One coupling link for a finger exoskeleton's parallelogram, 100 a year.

It joins the tip of a lever to the top of the output link. Its two pivots are parallel and 36 mm apart; take the first as origin. At each end it runs between a pair of aluminium plates with a 5.5 mm gap, on a 2 mm steel pin that is fixed in the plates. Bronze bushes are already chosen for these pins: 3.03 mm outside with a knurl, 5.4 mm long. The plates' ends are rounded to a 4 mm radius about each pin, and nothing should stand out past them.

The link swings four times a second through about 50 degrees. Normal force is below 30 N. When the wearer clenches a fist, it rises to about 103 N along the link. Dry, indoors, no lubrication by the user. Low weight helps the pace.

The forces are small, so weight and quiet running decide the material. Acetal is about half as heavy as aluminium and slides on the plates without grease if it touches them.

The link is a straight bar with round ends of 4 mm radius, flush with the plates' ends. It is milled from 4.76 mm plate, used at its stock thickness. In the 5.5 mm gap that leaves 0.37 mm a side, while the 5.4 mm bushes stand slightly proud and set the end play at 0.1 mm.

Each bush is pressed into a reamed 3 mm seat, where its knurl holds, and a 0.3 mm chamfer on one face leads it in. Beside the seat, (8 − 3) x 4.76 = 23.8 mm² remains, so a fist's 103 N gives 4.3 MPa. Bearing on the bush is 103/(3 x 4.76) = 7.2 MPa. Both are far below what acetal carries. The 36 mm between seats matters most, so both are reamed in one clamping.

The model, in FreeCAD:

```python
"""Outer bar."""

import FreeCAD as App
import Part
from FreeCAD import Vector

bar_t = 4.76  # acetal plate, 3/16 inch
bush_seat = 3
lead_in = 0.3
bar_l = 36
eye_r = 4

outline = Part.Wire([
    Part.LineSegment(Vector(eye_r, 0, 0), Vector(eye_r, bar_l, 0)).toShape(),
    Part.Arc(Vector(eye_r, bar_l, 0), Vector(0, bar_l + eye_r, 0), Vector(-eye_r, bar_l, 0)).toShape(),
    Part.LineSegment(Vector(-eye_r, bar_l, 0), Vector(-eye_r, 0, 0)).toShape(),
    Part.Arc(Vector(-eye_r, 0, 0), Vector(0, -eye_r, 0), Vector(eye_r, 0, 0)).toShape(),
])
bar = Part.Face(outline).extrude(Vector(0, 0, bar_t))

for y in (0, bar_l):
    bar = bar.cut(Part.makeCylinder(bush_seat / 2, bar_t, Vector(0, y, 0)))
    bar = bar.cut(Part.makeCone(bush_seat / 2, bush_seat / 2 + lead_in, lead_in, Vector(0, y, bar_t - lead_in)))

result = bar
Part.show(result)
```
